Each wheel of our small rover hangs on its gearmotor, and this part holds the motor between two decks.

Take the wheel axis as datum. The lower deck's top face is 16.5 mm below it, the upper deck's underside 23.5 mm above. Both decks are 4 mm sheet and may be slotted or drilled; only screw heads may show below the lower one. The motor's face has a 7 mm boss, 2.5 mm high, and two M3 holes 17 mm apart, 6 mm deep at most. A hub turns from 5 mm outside that face; it is 10 mm across for its first 3 mm, then a 12 mm hexagon. Deck posts leave 20.8 mm free ahead of the axis and behind it.

The tyre touches the floor 54.5 mm below the axis and 32 mm outside the motor's face. There it takes 6.7 N upward and 5.9 N sideways; the motor gives 0.2 N m. It should go in as a bench-built unit, from above. 800 a year, no moulds.

The plate must stand firm between two decks and leave the hub its room. I cut it by laser from 4 mm ABS, which ends 1 mm short of the hub.

It is 40 mm wide and 40 mm high, so both decks bear on its shoulders. One 10 mm tab below and two above, 28 mm apart, locate it. Their corners are chamfered 1 mm to find the slots.

Two M3 screws from below pull it onto the lower deck. Their nuts press into T slots, 0.05 mm under the nut's nominal width of 5.5 mm. That does not hold every nut: one may measure only 5.32 mm, and would drop out while the plate is lowered in. So each nut gets a dab of hot glue beside it first, clear of the thread. If the foot took the whole wheel load, the moment at the top of the nut slots, 44.6 mm above the floor, would be 5.9 × 44.6 + 6.7 × 30 = 464 N mm. Beside the two nut slots and the edge of the lower motor hole 27 mm of width remains in all, and the stress is about 6.4 MPa.

A 7.3 mm hole centres the motor's boss. The two motor screws sit one above the other, in 3.4 mm holes. Their heads, 5.6 mm across and 2.4 mm high, clear the hub's 10 mm neck by 0.7 mm.

CAD program (CadQuery, mm):

```python
"""Motor plate. About the wheel's axis; y is up. It fills the bay's height, so that both decks bear on its shoulders."""

import cadquery as cq

DECK_T = 4
CLEARANCE = 34  # floor to bottom deck
BAY = 40  # clear height between two decks
Z_BOTTOM = CLEARANCE
DECK_HOLE, CUT_PLAY = 3.4, 0.3  # M3 clearance, and the play of a fit, in laser-cut sheet
TYRE_R = 54.5
PLATE_W = 40
TAB_W, TAB_PITCH = 10, 28
TAB_PLAY, TAB_LEAD = 0.2, 1  # play of a tab in its slot, and its lead-in
T_NUT_AT, T_NUT_GRIP, T_SLOT_L = 4, 0.05, 9  # T slots: two screws from below draw each motor plate onto the bottom deck
MOTOR_BOSS_D = 7
MOTOR_PITCH = 17
NUTS = {2: (4, 1.6), 2.5: (5, 2), 3: (5.5, 2.4)}  # ISO 4032
PLATE_FOOT = Z_BOTTOM + DECK_T - TYRE_R  # from the wheel's axis

up, (nut_af, nut_h) = (True, False), NUTS[3]
tabs = [(-TAB_PITCH / 2, 0), (TAB_PITCH / 2, 0)]
nuts = [(x, T_NUT_AT) for x, _ in tabs]

motor_holes = (
    cq.Workplane("XY")
    .circle((MOTOR_BOSS_D + CUT_PLAY) / 2)
    .extrude(DECK_T)
    .pushPoints([(0, -MOTOR_PITCH / 2), (0, MOTOR_PITCH / 2)])
    .circle(DECK_HOLE / 2)
    .extrude(DECK_T)
)

plate = (
    cq.Workplane("XY", origin=(0, PLATE_FOOT, 0))
    .rect(PLATE_W, BAY, centered=up)
    .extrude(DECK_T)
    .moveTo(0, -DECK_T)
    .rect(TAB_W, DECK_T, centered=up)
    .extrude(DECK_T)
    .pushPoints(tabs)
    .rect(TAB_W, BAY + DECK_T, centered=up)
    .extrude(DECK_T)
    .pushPoints(tabs)
    .rect(DECK_HOLE, T_SLOT_L, centered=up)
    .cutBlind(DECK_T)
    .pushPoints(nuts)
    .rect(nut_af - T_NUT_GRIP, nut_h + TAB_PLAY, centered=up)
    .cutBlind(DECK_T)
    .edges("|Z and (<Y or >Y)")
    .chamfer(TAB_LEAD)
    .cut(motor_holes)
)

result = plate
```
